A lowering side of a hospital child cot is locked at its middle. The upright there joins the two rails of the side and carries the locking catch below them.

Datum: the lower rail's axis, heights upward.

- Lower rail: tube, 25 mm in diameter, wall 1.2. Upper rail: the same tube, axis at 610 mm. Both may be drilled.
- Catch: a 6.35 mm plate, welded to the upright with its underside at -52 mm. It projects level toward the cot.
- Neighbouring uprights, 16 mm thick, stand 82 mm away.
- With the side down, the floor is at -150 mm.

The catch brings 554 N upward, 28.5 mm from the upright's axis, and up to 510 N along the rail at -49 mm, 36 mm from the axis. The lower end will be closed with a plug. 1200 a year.

The tail below the lower rail does the real work. At the rail's underside the upward load gives 554 x 28.5 = 15.8 N m and the push along the rail 510 x 36.3 = 18.5 N m, together 24 N m. In 16 x 1.5 mm tube (227 mm³) that is 107 MPa, or 128 MPa with the twist of 510 x 36 = 18.4 N m. A 1 mm wall would bear 146 MPa in bending alone. S355 suits the weld.

I keep 16 mm outside, like the neighbouring uprights, so that the gaps stay even. At 82 mm apart they are 66 mm, which is too wide for a cot: a small child's body can slip through and the head be caught. It is 6 mm over the American limit of 60 mm and 1 mm over the European 65 mm. I therefore ask the designer of the rails and the other uprights to set the uprights 73 mm apart, eight on each side of this one. That leaves 73 - 16 = 57 mm, with 3 mm in hand for the scatter of bending and welding, and 52 mm between the last upright and the guide rod at each end. No side may be made at 82 mm. This tube is the same at either spacing.

The tube passes right through the lower rail and can be welded at both walls, which hold the tail like a socket. It runs down to -57 mm, 5 mm past the catch, for the weld. At the top it ends inside the upper rail, 6 mm short of its axis.

It is a plain sawn length.

CAD program (CadQuery, mm):

```python
"""Centre bar."""

import cadquery as cq

RAIL_SPAN = 610  # upper to lower, ends and sides alike
BAR_D = 16
BAR_END = 6  # from the axis of the rail that it enters
CENTRE_WALL, CENTRE_TAIL = 1.5, 57
start = -CENTRE_TAIL
end = RAIL_SPAN - BAR_END

result = (
    cq.Workplane("XY")
    .workplane(offset=start)
    .circle(BAR_D / 2)
    .circle(BAR_D / 2 - CENTRE_WALL)
    .extrude(end - start)
)
```
